- Keeps five roller pins from falling out of the open back of an omni wheel's star-shaped plate.
- Datum: the wheel's axis, and the plane of the pins' axes.
- The pins are 2.5 × 24 mm, tangential, 23.5 mm out, at 72°. Their backs lie level with the floor of a recess 54 mm across and 1.75 mm deep.
- The star has five arms between pockets 20 mm wide. Each pocket's floor is an arc of 30 mm radius that bows towards the axis and comes within 16.4 mm of it. Rollers turn in the pockets and must not be touched.
- Each arm has an M2.5 thread on a 45 mm circle.
- Through the middle pass an 11.9 mm spigot, M2.5 screws at any of six places on a 21.5 mm circle, and a 2 mm dowel midway between two of them. One of the six places is in line with an arm, and the dowel stands 90° from it on the same circle.
- A 27 mm spacer clamps against the free side.
- A seized roller can push its pin outward with 30 N.
- 1,800 a year.

The pins need only a lid, and the clamped stack wants it flat and even. I laser cut it from 1.2 mm 5052-H32 and tumble it. It lies 0.55 mm below the rim of the recess.

The outline follows the star but stays 0.2 mm inside it, so no edge reaches into a roller's pocket. It still covers about 1.8 mm of each pin's end. A plain ring would cross the pockets and rub on the rollers.

A seized roller puts 15 N on each pin end, about 3.5 mm from the nearest screw head. That is 53 N·mm, or some 44 MPa over a 5 mm width, so 1.2 mm is enough.

All eleven screw holes are 2.9 mm. The bore is 12.4 mm and the dowel's hole 2.4 mm. The lid locates nothing, so it gets play everywhere.

The model, in CadQuery:

```python
"""Inner plate. Its free side is z = 0, 2.45 mm behind the pins' axes; its top, z = 1.2, lies on the pins."""

import math
import cadquery as cq

M2_5 = 2.5
M3 = 3
CLEAR = {M2_5: 2.9, M3: 3.4}
WHEEL_R = 30
ROLLERS = 5
PLATE_BORE = 12
POCKET_W, POCKET_GAP, POCKET_R, ARM_R = 20, 0.6, 0.5, 0.5
BOLT_CIRCLE = 21.5
BOLT_HOLES = 6
ARM_CIRCLE = 45
RECESS_D, INNER_T, INNER_PLAY = 54, 1.2, 0.2
DOWEL_D = 2
DOWEL_ANGLE = 90
ROLLER_D = 13
ROLLER_AT = WHEEL_R - ROLLER_D / 2


def polar(radius, angle):
    return radius * math.cos(math.radians(angle)), radius * math.sin(math.radians(angle))


BOLT_SPOTS = [polar(BOLT_CIRCLE / 2, 360 / BOLT_HOLES * k) for k in range(BOLT_HOLES)]
DOWEL_AT = polar(BOLT_CIRCLE / 2, DOWEL_ANGLE)
ARM_ANGLES = [360 / ROLLERS * k for k in range(ROLLERS)]
ARM_HOLES = [polar(ARM_CIRCLE / 2, a) for a in ARM_ANGLES]
POCKET_ANGLES = [a + 180 / ROLLERS for a in ARM_ANGLES]


def crown(along):
    """A roller's radius so far from its middle: its crown lies on the wheel's circle."""
    return math.sqrt(WHEEL_R**2 - along**2) - ROLLER_AT


def star(inset, across):
    """Five arms between the rollers' pockets."""
    half = POCKET_W / 2 + inset
    start, middle, end = [(ROLLER_AT - crown(y) - POCKET_GAP - inset, y) for y in (half, 0, -half)]
    pocket = (
        cq.Workplane("XY")
        .moveTo(*start)
        .threePointArc(middle, end)
        .lineTo(across, -half)
        .lineTo(across, half)
        .close()
        .extrude(INNER_T)
        .edges("|Z")
        .edges("<X")
        .fillet(POCKET_R)
    )
    # the disc's seam is turned into a pocket, so that it leaves no edge on an arm
    outline = cq.Workplane("XY").circle(across / 2).extrude(INNER_T).rotate((0, 0, 0), (0, 0, 1), POCKET_ANGLES[0])
    for angle in POCKET_ANGLES:
        outline = outline.cut(pocket.rotate((0, 0, 0), (0, 0, 1), angle))
    return (
        outline.edges("|Z")
        .filter(lambda e: math.hypot(e.Center().x, e.Center().y) > across / 2 - 0.01)
        .fillet(ARM_R)
    )


result = (
    star(INNER_PLAY, RECESS_D - 2 * INNER_PLAY)
    .faces(">Z")
    .workplane(origin=(0, 0, INNER_T))
    .hole(PLATE_BORE + 2 * INNER_PLAY)
    .pushPoints(BOLT_SPOTS + ARM_HOLES)
    .hole(CLEAR[M2_5])
    .pushPoints([DOWEL_AT])
    .hole(DOWEL_D + 2 * INNER_PLAY)
)
```
